The calf cuff of our knee brace is 134 mm round and splits into an outer and an inner half, with seams at front and rear. This part pulls the inner half against the leg, and must stay with the outer half when the cuff is opened.

Angles are from the seams, about the cuff's centre. On the outer half, a grip strip ends 32 degrees above the rear seam. At the front it runs past the seam and ends 53 degrees round the inner half. A closing tab, 15 wide, will be sewn to this part's front end. The cuff leaves 21 mm between its rim and its window at the knee end, and 22 at the ankle end; one of these goes at each. Design for 55 N on one alone. It touches clothing and hands. 40 a year, two per brace.

I use soft loop tape, pile outward, 13 wide and 1.5 thick, laser-cut to length. At 13 mm it fits between rim and window and leaves room for the wider tab.

It starts 30 degrees above the rear seam, on the outer half, and is bonded down to the seam: 67 mm radius x 30 degrees = 35 mm, or about 455 mm² of glue. At 55 N that is 0.12 MPa in shear. When the tab is peeled, the strap hangs from the outer half and the inner half lifts away.

From there it goes round the inner half and stops 57 degrees short of the front seam. That leaves 4 degrees, nearly 5 mm, to the grip strip, so the two lie end to end and do not stack up under the tab. The whole strap covers 153 degrees and is about 179 mm long.

The part in build123d (millimetres):

```python
"""Calf strap."""

from build123d import *

CALF_R = 67
TAPE_T, STRAP_GAP = 1.5, 2
STRAP_ROOT = 30
CALF_STRAP_END = 55
CALF_STRAP_W = 13
CALF_STRAP_ARCS = [((0, 0), CALF_R, 180 - STRAP_ROOT, 360 - CALF_STRAP_END - STRAP_GAP)]
arcs = CALF_STRAP_ARCS
thickness = TAPE_T
width = CALF_STRAP_W

with BuildPart() as tape:
    with BuildSketch(Plane.YZ):
        with BuildLine():
            sides = [[CenterArc(c, r + out, a, b - a) for c, r, a, b in arcs] for out in (0, thickness)]
            for side in sides:
                for first, second in zip(side, side[1:]):
                    Line(first @ 1, second @ 0)
            Line(sides[0][0] @ 0, sides[1][0] @ 0)
            Line(sides[0][-1] @ 1, sides[1][-1] @ 1)
        make_face()
    extrude(amount=width / 2, both=True)

result = tape.part
```
